- Carries the force of a 30 mm air piston to a driver block: 424 N pushing, 394 N pulling.
- Datum: the rod's end face in the piston.
- Piston: the rod sits 2.6 mm deep in an 8 mm seat. An M4 screw enters it by 7.2 mm. No air may pass from one side of the piston to the other through this joint.
- Driver: its foot bears at 35.2 mm, with an M5 thread 9.3 mm deep.
- Between them the rod runs in a bronze bushing reamed to 8.03 mm and a U-cup seal for 8 mm, which is fitted first.
- As the opening stroke ends, an off-centre push bends the rod by an estimated 7.6 N m at the driver's foot.
- 1,000 a year.

At the 7.4 mm shoulder, 7.6 N m gives 7,600/(π × 7.4³/32) = 190 MPa, which toughened 42CrMo4 bears easily. The weak place is the M5 stud. It therefore has a waisted neck, 3.4 mm across and 3.5 long with 0.5 mm fillets, before the thread. The neck stretches under preload and takes the changing load off the first threads.

The rod is solid, with a blind M4 thread 8.5 mm deep at the piston, so air cannot leak along its middle. An O-ring groove, 6.4 mm across, seals it in the piston's seat.

Toward the driver a cone, 1.8 mm long, tapers to a 7.4 mm shoulder. It opens the seal's lip as the rod is pushed through, and the shoulder keeps the driver square.

The rod is turned, then ground and hard chromed for the seal and bushing.

CAD program (CadQuery, mm):

```python
"""Rod. Solid: a blind thread and an O-ring at the piston, a stud at the driver."""

import cadquery as cq

LEAD = 0.3  # lead-in at small bores and shaft ends
RING_Z = 0.9
RING_T = 0.6
ROD_D = 8
ROD_PLAY = 0.06
ROD_SHOULDER_D, ROD_LEAD = 7.4, 1.8  # a cone opens the seal's lip, and the shoulder keeps the driver square
STUD_D, STUD_L, STUD_LEAD, STUD_RELIEF, STUD_FILLET = 5, 8, 0.6, (3.4, 3.5), 0.5  # M5 into the driver, behind a waisted neck that keeps the preload and spares the thread
ROD_THREAD = 8.5
ROD_GROOVE_D = 6.4
ROD_GROOVE_W = 1.3
ROD_LAND = 0.6
PISTON_T = 4.5
PISTON_SEAT = 2.6
PLUG_T = 2.5
SHOCK_GIVE = 0.9  # the rubber shock pad in the cylinder's plug stands so far above the plug, and gives 0.6 at full speed
PIVOT_Z = 90
PIN_SHUT, STROKE = 13.5, 20
PIN_POSE = 27.2
DRIVER_L = 14.5
PLUG_Z = RING_Z + RING_T
BUSH_Z = PLUG_Z + PLUG_T + SHOCK_GIVE + STROKE + PISTON_T
PISTON_Z = BUSH_Z - PISTON_T - (PIN_POSE - PIN_SHUT)
CAM_Z = PIVOT_Z - PIN_POSE
ROD_Z = PISTON_Z + PISTON_T - PISTON_SEAT
ROD_L = CAM_Z - DRIVER_L - ROD_Z
TAP_DRILL, TAP_ROOM = {4: 3.3, 5: 4.2, 6: 5}, 1.3  # a blind hole runs on so far under its thread


def revolved(points):
    """A half section (radius, z) revolved about Z."""
    return cq.Workplane("XZ").polyline(points).close().revolve(360, (0, 0), (0, 1))


r, groove, stud, relief = (ROD_D - ROD_PLAY) / 2, ROD_GROOVE_D / 2, STUD_D / 2, STUD_RELIEF[0] / 2
rod = revolved([(0, 0), (r - LEAD, 0), (r, LEAD), (r, ROD_LAND), (groove, ROD_LAND), (groove, ROD_LAND + ROD_GROOVE_W), (r, ROD_LAND + ROD_GROOVE_W),
                (r, ROD_L - ROD_LEAD), (ROD_SHOULDER_D / 2, ROD_L), (relief, ROD_L), (relief, ROD_L + STUD_RELIEF[1]), (stud, ROD_L + STUD_RELIEF[1]),
                (stud, ROD_L + STUD_L - STUD_LEAD), (stud - STUD_LEAD, ROD_L + STUD_L), (0, ROD_L + STUD_L)])
# the neck's two ends are the smallest circles
rod = rod.edges(cq.selectors.RadiusNthSelector(0)).fillet(STUD_FILLET)

# the blind M4 thread, and its drilled hole with a 118 degree point
drill, depth = TAP_DRILL[4], ROD_THREAD + TAP_ROOM
rod = rod.cut(revolved([(0, 0), (4 / 2, 0), (4 / 2, ROD_THREAD), (drill / 2, ROD_THREAD), (drill / 2, depth), (0, depth + 0.3 * drill)]))

result = rod
```
